Twelve equal coils make the winding of a ten-pole motor, four in series in each of three phases. With x across the tooth, y from the motor's axis and z rearward from the tooth's middle:
- Torque: 28.65 N m at 20.8 A rms; short peaks of 52 A. Flux 1.6 mWb a pole, winding factor 0.933. Warm magnets lose some flux, so leave a margin.
- Former: x ±8.55 mm, z ±40 mm, corner radius 2 mm; cheeks at y = 55.0 and 71.9 mm.
- The next coil begins beyond a plane through the axis at 15° to the tooth; keep 0.13 mm from it.
- A circuit board lies from z = 49.5 to 51.9 mm. Both ends pass through its 2.3 mm holes at (11.65, 56.05) and (-15.85, 64.45), to be soldered.
- Winding temperature 145 °C.
- 144,000 coils a year.

Torque per ampere is 1.5 × 5 × √2 × 4N × 0.933 × 0.0016 = 0.0633 N for N turns a coil. Twenty-two turns give 29.0 N m at 20.8 A, too near the target once the magnets warm up. Twenty-three give 30.3.

The wire is 2 mm copper with class H enamel, 2.06 mm over it, and carries 20.8 / 3.14 = 6.6 A/mm². It is wound at 2.1 mm pitch in layers of 8, 6, 6 and 3. Eight turns fill the 16.9 mm between the cheeks. The upper layers keep away from the narrow inner end of the slot, so the coil stays inside its 15° plane.

The wire steps to its next place at the rear end of each turn, so both long sides lie straight. The heads reach 48.3 mm from the middle, 1.2 mm short of the board. Both ends stand straight up and come 1 mm through it.

CAD program (build123d, mm):

```python
"""Coil."""

import math
from build123d import *

SHEET_T, SHEETS, STACK_Z = 0.5, 150, 46
STACK_L = SHEET_T * SHEETS
STACK_END, STACK_MID = STACK_Z + STACK_L, STACK_Z + STACK_L / 2
TOOTH_W = 14.7
TOOTH_FOOT = 53.8
BOBBIN_WALL = 1.1
BOBBIN_PLAY = 0.1
BOBBIN_NOSE = 2.5
BOBBIN_CHEEKS = (9, 12)
WIRE_D, ENAMEL, WIRE_PITCH, WIRE_BEND = 2, 0.03, 2.1, 3
LAYERS = (range(0, 8), range(6, 0, -1), range(2, 8), range(6, 3, -1))  # the places that each layer fills
LINK_BOARD_Z = STACK_END + BOBBIN_CHEEKS[1]
LINK_BOARD_T = 2.4
BOBBIN_IN = TOOTH_FOOT + BOBBIN_PLAY
BOBBIN_SIDE = TOOTH_W / 2 + BOBBIN_PLAY + BOBBIN_WALL


def coil_corners():
    """The wire's corners about the middle of the stack, each with its bend radius and its shift along the tooth.

    The wire steps on to its next place at the rear end of each turn; both ends rise through the connection board.
    """
    place = lambda i: BOBBIN_IN + BOBBIN_WALL + WIRE_PITCH * (i + 0.5)
    side = lambda k: BOBBIN_SIDE + WIRE_D / 2 + k * WIRE_PITCH
    end = lambda k: STACK_L / 2 + BOBBIN_NOSE + WIRE_D / 2 + k * WIRE_PITCH
    bend = lambda k: WIRE_BEND + k * WIRE_PITCH
    tail = LINK_BOARD_Z + LINK_BOARD_T + 1 - STACK_MID
    turns = [(k, i) for k, layer in enumerate(LAYERS) for i in layer]
    path = [(Vector(side(1), place(0), tail), 0, 0)]
    for (k, i), (n, j) in zip(turns, [*turns[1:], turns[-1]]):
        step = WIRE_PITCH * (j - i)
        early = 0 if n else step / 2  # the tight corners of the first layer share the step
        path += [(Vector(path[-1][0].X, place(i), -end(k)), bend(k), 0), (Vector(-side(n), place(i), -end(k)), bend(k), 0)]
        if step:
            path += [(Vector(-side(n), place(i), end(n)), bend(n), early), (Vector(side(n), place(i) + early, end(n)), bend(n), step - early)]
    return [*path, (Vector(-side(k), place(i), tail), 0, 0)]


path = coil_corners()
with BuildPart() as coil:
    with BuildLine() as wire:
        last, into = path[0][0], Vector(0, 0, -1)
        for corner, radius, shift in path[1:-1]:
            out = Vector(into.Z, 0, -into.X)
            quarter = [corner + into * radius * (math.sin(a) - 1) + out * radius * (1 - math.cos(a)) + Vector(0, shift * a / (math.pi / 2), 0)
                       for a in map(math.radians, range(0, 91, 15))]
            if shift:  # a quarter of a helix, eased into its two straights
                points = [quarter[0] - into, *quarter[1:-1], quarter[-1] + out]
                Spline(*points, tangents=(into, out))
            else:
                points = [quarter[0], quarter[-1]]
                TangentArc(*points, tangent=into)
            Line(last, points[0])
            last = points[-1]
            into = out
        Line(last, path[-1][0])
    with BuildSketch(Plane(path[0][0], z_dir=(0, 0, -1))):
        Circle(WIRE_D / 2 + ENAMEL)
    sweep(path=wire.wire(), clean=False)

result = coil.part
```
